Last intermediate gear of a model servo. It drives the output gear and runs loose on a fixed 1.5 mm steel pin. Heights start at its lower end.

- Output gear: 23 teeth, module 0.7, 25° stub teeth, shift −0.2, centres 10.85 mm, teeth from 0 to 5.1 mm with 0.1 mm of upward float. Ratio 2.875:1; 76 N at stall.
- Above those teeth, the output gear has a hub 6.65 mm across, with a 0.4 mm fillet at its foot.
- Driving pinion: 8 teeth, module 0.5, 25° stub teeth, shift +0.2, centres 9 mm on the opposite side, teeth from 5.2 to 8.4 mm. Ratio 3.5:1; 34 N.
- Below the driving pinion, its gear is 9.6 mm across up to 5.2 mm.
- Free height: −0.1 to 8.5 mm.
- Greased, damp possible, −10 to 50 °C. 50,000 pieces yearly.

The ratios fix 8 teeth below and 28 above. The lower pinion is 5.4 mm long, so it covers the output teeth even when that gear floats up. The wheel follows at 5.4 mm with a 3 mm face and passes over the 9.6 mm neighbour with 0.2 mm to spare. At 14.7 mm across, it clears the output hub by 0.16 mm, but the fillet at the hub's foot by only 0.02 mm when the output gear is up and this one down. Moulding scatter can use that up, so the wheel's tooth tips must get a 0.2 mm bevel at their lower edge, which makes it 0.1 mm.

Acetal is moulded in one piece and runs greased on the pin; nylon would swell into the bore and the backlash. With fully round roots, the pinion's stress at 76 N is estimated at 76 MPa, and the wheel's at 34 N at 79 MPa. Acetal bears about 90 MPa in bending at room temperature, which leaves little above stall, but only about 72 MPa at 50 °C, so both sets of teeth fall short at stall in that heat. The gear must be moulded in unfilled PEEK instead, which bears about 140 MPa at 50 °C and hardly swells; the teeth it meshes with are no stronger in acetal and need the same. Both sets of teeth are to be tested at stall at 50 °C, on gears cut from PEEK rod, before the mould is made.

A ring 0.7 mm deep is cored into the wheel's top, between hub and rim. The gates lie in it, so their stubs stay below the top face. The bore is 1.54 mm and runs the full 8.4 mm, which keeps the gear upright under two loads at different heights.

The model, in CadQuery:

```python
"""Third gear."""

import math
import cadquery as cq

FINE_LEAD_IN, INSIDE_R = 0.15, 0.4
HOBBED = (20, 0.4, 1, (1.75, 1.9), 0.045)
MOULDED = (25, 0.2, 0.92, (1.57, 1.6), 0.06)  # stub teeth, equally strong on pinion and wheel, contact ratio 1.2
STAGE_1 = (0.3, 10, 50, 1.0, HOBBED)  # 2.8 N, 36 MPa
STAGE_2 = (0.4, 9, 36, 1.2, MOULDED)  # 10 N, 73 MPa
STAGE_3 = (0.5, 8, 28, 3.0, MOULDED)  # 34 N, 79 MPa
STAGE_4 = (0.7, 8, 23, 5.1, MOULDED)  # 76 N, 76 MPa
Z_DECK = 22
GEAR_GAP = 0.2
OUTPUT_END_PLAY = 0.1
Z_FIRST = Z_DECK + GEAR_GAP
Z_SECOND = Z_FIRST + STAGE_1[3] + GEAR_GAP
Z_THIRD = Z_OUTPUT = Z_SECOND + STAGE_2[3] + GEAR_GAP
Z_THIRD_WHEEL = Z_OUTPUT + STAGE_4[3] + GEAR_GAP + OUTPUT_END_PLAY
Z_GEARS_TOP = Z_THIRD_WHEEL + STAGE_3[3]
PIN_D = 1.5
GEAR_BORE = PIN_D + 0.04
WEB_HUB_D, WEB_RIM, WEB_DEPTH = 4.4, 2.2, 0.7


def tip_radius(stage, wheel=True):
    module, pinion_teeth, wheel_teeth, _, (_, shift, addendum, *_) = stage
    return module * (wheel_teeth / 2 + addendum - shift if wheel else pinion_teeth / 2 + addendum + shift)


def polar(radius, angle):
    return radius * math.cos(angle), radius * math.sin(angle)


def teeth(stage, wheel, z=0, turned=False):
    """Involute outline with a tooth (turned: a gap) toward +x. Each root is one round that runs into both flanks."""
    module, count = stage[0], stage[1 + wheel]
    pressure_angle, pinion_shift, _, depths, backlash = stage[4]
    shift, alpha = -pinion_shift if wheel else pinion_shift, math.radians(pressure_angle)
    pitch_r, tip_r, step = module * count / 2, tip_radius(stage, wheel), 2 * math.pi / count
    base_r = pitch_r * math.cos(alpha)
    foot_r = tip_r - depths[wheel] * module
    thickness = module * (math.pi / 2 + 2 * shift * math.tan(alpha)) - backlash * wheel

    def roll(radius):
        return math.acos(min(1, base_r / radius))  # inside the base circle the flank is radial

    def half(radius):
        return thickness / (2 * pitch_r) + math.tan(alpha) - alpha - math.tan(roll(radius)) + roll(radius)

    gap = step / 2 - half(foot_r)
    slope = gap + roll(foot_r)
    root_r = foot_r * (math.cos(gap) - math.sin(gap) * (1 - math.sin(slope)) / math.cos(slope))
    # A wheel's flank is one arc, a pinion's two
    flank = [foot_r + (tip_r - foot_r) * part for part in ((0, 0.45, 1) if wheel else (0, 0.1, 0.3, 0.6, 1))]
    outline = cq.Workplane("XY", origin=(0, 0, z)).moveTo(*polar(foot_r, turned / 2 * step - half(foot_r)))
    for k in range(count):
        at = (k + turned / 2) * step
        rising, falling = ([polar(r, at + side * half(r)) for r in flank] for side in (-1, 1))
        points = [*rising, polar(tip_r, at), *falling[::-1], polar(root_r, at + step / 2), polar(foot_r, at + step - half(foot_r))]
        for start in range(0, len(points) - 1, 2):
            outline = outline.threePointArc(*points[start + 1:start + 3])
    return outline.close()


wheel_z, top = Z_THIRD_WHEEL - Z_THIRD, Z_GEARS_TOP - Z_THIRD
pinion = teeth(STAGE_4, wheel=False).extrude(wheel_z)
wheel = teeth(STAGE_3, wheel=True, z=wheel_z, turned=True).extrude(STAGE_3[3])

# The web is cored out between hub and rim
core = (
    cq.Workplane("XY", origin=(0, 0, top - WEB_DEPTH))
    .circle(tip_radius(STAGE_3) - WEB_RIM)
    .circle(WEB_HUB_D / 2)
    .extrude(WEB_DEPTH)
    .faces("<Z")
    .edges()
    .fillet(INSIDE_R)
)

bore = (
    cq.Workplane("XZ")
    .polyline([
        (0, 0),
        (GEAR_BORE / 2 + FINE_LEAD_IN, 0),
        (GEAR_BORE / 2, FINE_LEAD_IN),
        (GEAR_BORE / 2, top),
        (0, top),
    ])
    .close()
    .revolve(360, (0, 0, 0), (0, 1, 0))
)

result = pinion.union(wheel).cut(core).cut(bore)
```
